A red crest runs from front to back over a toy robot's helmet, which is screwed together from a front and a rear half. Datum: the plane where the halves meet, and the level of the crest's underside.
- Slot in the helmet, open at top and front: 17.2 mm wide at the split, narrowing to 16.7 mm at 25 mm ahead and 16.9 mm at its rear end, 13.6 mm behind.
- Grooves in both sides of the slot: 21.2 mm across, 1.4 mm high from the datum level, 7.1 mm long each way from the split.
- A ridge stands in the slot from 15 mm ahead of the split forward: 9 mm wide at its foot, 7.7 mm on top, 2.4 mm high.
- It may rise 20 mm.
- It must not come off in a child's hand or in a fall.
- 100,000 a year.

The helmet closes round the crest, so the helmet can hold it. A tab on either side, 14 mm long and 1.3 mm thick, reaches out to 20 mm across and is trapped in the grooves when the halves are screwed together. The grooves are 0.6 mm deeper than the tabs, so the gate sits on a tab's end and its stub is hidden.

I mould it in red ABS as an open shell with 1.5 mm walls. A solid crest this thick would sink on its glossy top. It runs from 25 mm ahead of the split to 13.5 mm behind, and its back is an arc of 40 mm radius that peaks at 12.5 mm. The ridge runs inside the hollow, so only the front wall needs a notch for it, 2.6 mm high. Bevels and two shallow lines along the top are for looks. All faces draw one way.

The model, in FreeCAD:

```python
"""Crest. The helmet's halves meet at y = NECK_Y = -11, and the front is toward -y; z = 0 is the crest's underside. CREST_Z and CREST_TOP are heights above the floor the robot stands on."""

import math
import FreeCAD as App
import Part
from FreeCAD import Vector

DRAFT = 1.2  # degrees, on shells
LINE_W, LINE_DEPTH = 0.6, 0.3  # panel lines
NECK_Y = -11
LEFT, RIGHT = 1, -1


def both(half):
    """A symmetric outline from its corners at u >= 0, listed upward."""
    return [*half, *((-u, v) for u, v in reversed(half) if u)]


def paired(*facets):
    """Facets at +u, and their mirror images."""
    return (*facets, *([(-u, v, h) for u, v, h in facet] for facet in facets))


CREST_Z = 263
CREST_TOP, CREST_HALF, CREST_ENDS, CREST_TAB = 275.5, 8.5, (-36, 2.5), (10, 7, 1.3)  # the tabs: out to, half their length, thick
CREST_NOTCH = both([(5, -1), (4, 2.6)])  # in its front end, over the ridge of the forehead
CREST_OUTLINE = both([(CREST_HALF - 0.3, CREST_ENDS[0]), (CREST_HALF, NECK_Y), (CREST_HALF - 0.2, CREST_ENDS[1])])
CREST_HEIGHT = CREST_TOP - CREST_Z
CREST_BEVEL = {1: (2.2, 3.5), 3: (2.2, 3.5)}  # {edge: (inward, downward)}
CREST_FACETS = paired([(6, -35, 5), (8.2, -35, 1.5), (6.3, NECK_Y, 14.5)])
CREST_DRUM = 40  # radius of the crown, which is highest at y = -12


def tan(degrees):
    return math.tan(math.radians(degrees))


def facet(points):
    """A point and the upward normal of the plane through three points."""
    a, b, c = (Vector(*p) for p in points)
    normal = (b - a).cross(c - a).normalize()
    return a, normal * math.copysign(1, normal.z)


def lump(wall=0):
    """The solid of the crest. With wall: the room inside it, which runs 1 past the parting."""
    planes = [facet(points) for points in CREST_FACETS]
    for k, (u, v) in enumerate(CREST_OUTLINE):
        a = Vector(u, v, 0)
        b = Vector(*CREST_OUTLINE[(k + 1) % len(CREST_OUTLINE)], 0)
        out = Vector(b.y - a.y, a.x - b.x, 0).normalize()
        planes.append((a, (out + Vector(0, 0, tan(DRAFT))).normalize()))
        if k in CREST_BEVEL:
            inward, downward = CREST_BEVEL[k]
            top = Vector(0, 0, CREST_HEIGHT)
            low = Vector(0, 0, CREST_HEIGHT - downward)
            planes.append(facet([a + low, b + low, a - out * inward + top]))

    solid = Part.makeBox(40, 60, 30, Vector(-20, -45, -1 if wall else 0))
    for point, normal in planes:
        beyond = Part.makeBox(200, 200, 100, Vector(-100, -100, 0))
        beyond.Placement = App.Placement(point - normal * wall, App.Rotation(Vector(0, 0, 1), normal))
        solid = solid.cut(beyond)

    # the drum's seam lies at the bottom
    drum = Part.makeCylinder(CREST_DRUM - wall, 60, Vector(30, -12, CREST_HEIGHT - CREST_DRUM), Vector(-1, 0, 0))
    return solid.common(drum)


def panel_line(start, end):
    a, b = Vector(*start, 2), Vector(*end, 2)
    way = (b - a).normalize()
    side = Vector(-way.y, way.x, 0) * (LINE_W / 2)
    strip = Part.makePolygon([a + side, b + side, b - side, a - side, a + side])
    return Part.Face(strip).extrude(Vector(0, 0, 58)).cut(lump(LINE_DEPTH))


def crest_notch():
    corners = [Vector(u, CREST_ENDS[0] - 15, h) for u, h in CREST_NOTCH]
    return Part.Face(Part.makePolygon(corners + corners[:1])).extrude(Vector(0, 17.5, 0))


out, half, thick = CREST_TAB
tabs = Part.makeBox(2 * out, 2 * half, thick, Vector(-out, NECK_Y - half, 0))
crest = lump().fuse(tabs).removeSplitter()
for way in (LEFT, RIGHT):
    crest = crest.cut(panel_line((way * 3, CREST_ENDS[0] + 2), (way * 3.5, CREST_ENDS[1] - 2)))
crest = crest.cut(lump(1.5))
crest = crest.cut(crest_notch())

result = crest
Part.show(result)
```
